- Turns a shaft's rotation into a 2 mm stroke that swings the leg of a toy figure.
- Datum: the gearbox's outer face, on the shaft axis; distances run outward.
- Shaft: steel, 2 mm, ending at 3.25 mm. Its last 2.6 mm has a flat 0.6 mm from the axis, and the throw must point away from that flat.
- Gearbox: acetal, still. The crank takes the shaft's end thrust against it, with 0.15 mm of play.
- Leg: an ABS lever from 0.75 to 3.75 mm, with a slot in which the crank runs, 5.95 mm wide at its inner end and widening outward by 0.6° a side.
- A fixed rib stands at 4.55 mm.
- 120 rpm at most, greased. A push on the foot presses the lever on the crank with up to 42 N and twists it with up to 42 mN m.
- It is pressed on by hand, and must not go on the wrong way round.
- Two in each figure, 200,000 a year.

A 2 mm stroke needs a throw of 1 mm, which is just the shaft's own radius. A separate pin has no room beside the shaft, so the crank is one eccentric disc round it. At 5.8 mm across it leaves 0.15 mm in the slot and still has 0.9 mm of wall on its thin side. The slot's sides are flat, so the lever touches the crank along a line 3 mm long, with 42 / 3 = 14 N/mm on average. With a joint stiffness of 1,380 MPa for acetal on ABS, the peak by Hertz would be √(14 x 1,380 / (π x 2.9)) = 46 MPa if the line bore evenly. But the slot widens outward, so the line bears hardest at its inner end. If the load falls steadily to nothing at the outer end, the inner end gets 2 x 14 = 28 N/mm and 46 x √2 = 65 MPa, and more if only part of the line bears. ABS that yields at 40 MPa begins to give under such a line at about 1.67 x 40 = 67 MPa, so the push may leave a small dent there. That is still to be tested: press the lever on the crank with 42 N, and measure the slot before and after.

Acetal slides well on ABS and is injection moulded, with the mould parted at the outer chamfer so that no flash lies on the running face.

The bore is blind, 3.1 mm deep, and stops on the shaft's end. That sets the 0.15 mm of play without measuring, and leaves a 0.9 mm floor. The first 0.7 mm is round and guides the shaft. Then a flat on the thin side carries the torque and allows one position only. The fit is 0.02 mm tight, gentle on the thin wall.

A collar 3.6 mm across and 0.25 high takes the thrust close to the shaft. The crank ends at 4.15 mm, clear of the rib.

The part in CadQuery (millimetres):

```python
"""Crank."""

import math
import cadquery as cq

LEAD_IN = 0.3
THROW = 1
CRANK_D = 5.8
CRANK_T = 4
CRANK_COLLAR = 0.25
CRANK_FLOOR = 0.9
CRANK_PILOT = 0.7
SHAFT_D = 2
FLAT_DEPTH = 0.4
TIGHT = 0.02


def make_crank():
    """Its pin is an eccentric, thrown to +x; the thrust collar at z = 0 faces the gearbox, 0.15 out from its outer face.
    The bore is blind, so the shaft's end stops it, and its flat lies on the thin side, so it goes on one way only."""
    bore = (SHAFT_D - TIGHT) / 2
    flat_x = FLAT_DEPTH - SHAFT_D / 2
    flat_y = math.sqrt(bore**2 - flat_x**2)

    collar = cq.Workplane("XY").circle(SHAFT_D / 2 + 0.8).extrude(CRANK_COLLAR)
    pilot = cq.Workplane("XY").circle(bore).extrude(CRANK_PILOT)
    d_bore = (
        cq.Workplane("XY")
        .moveTo(flat_x, -flat_y)
        .threePointArc((bore, 0), (flat_x, flat_y))
        .close()
        .extrude(CRANK_T - CRANK_FLOOR)
    )
    return (
        cq.Workplane("XY", origin=(0, 0, CRANK_COLLAR))
        .center(THROW, 0)
        .circle(CRANK_D / 2)
        .extrude(CRANK_T - CRANK_COLLAR)
        .faces(">Z")
        .edges()
        .chamfer(LEAD_IN)
        .union(collar)
        .cut(pilot)
        .faces("<Z")
        .edges(cq.selectors.RadiusNthSelector(0))
        .chamfer(LEAD_IN)
        .cut(d_bore)
    )


result = make_crank()
```
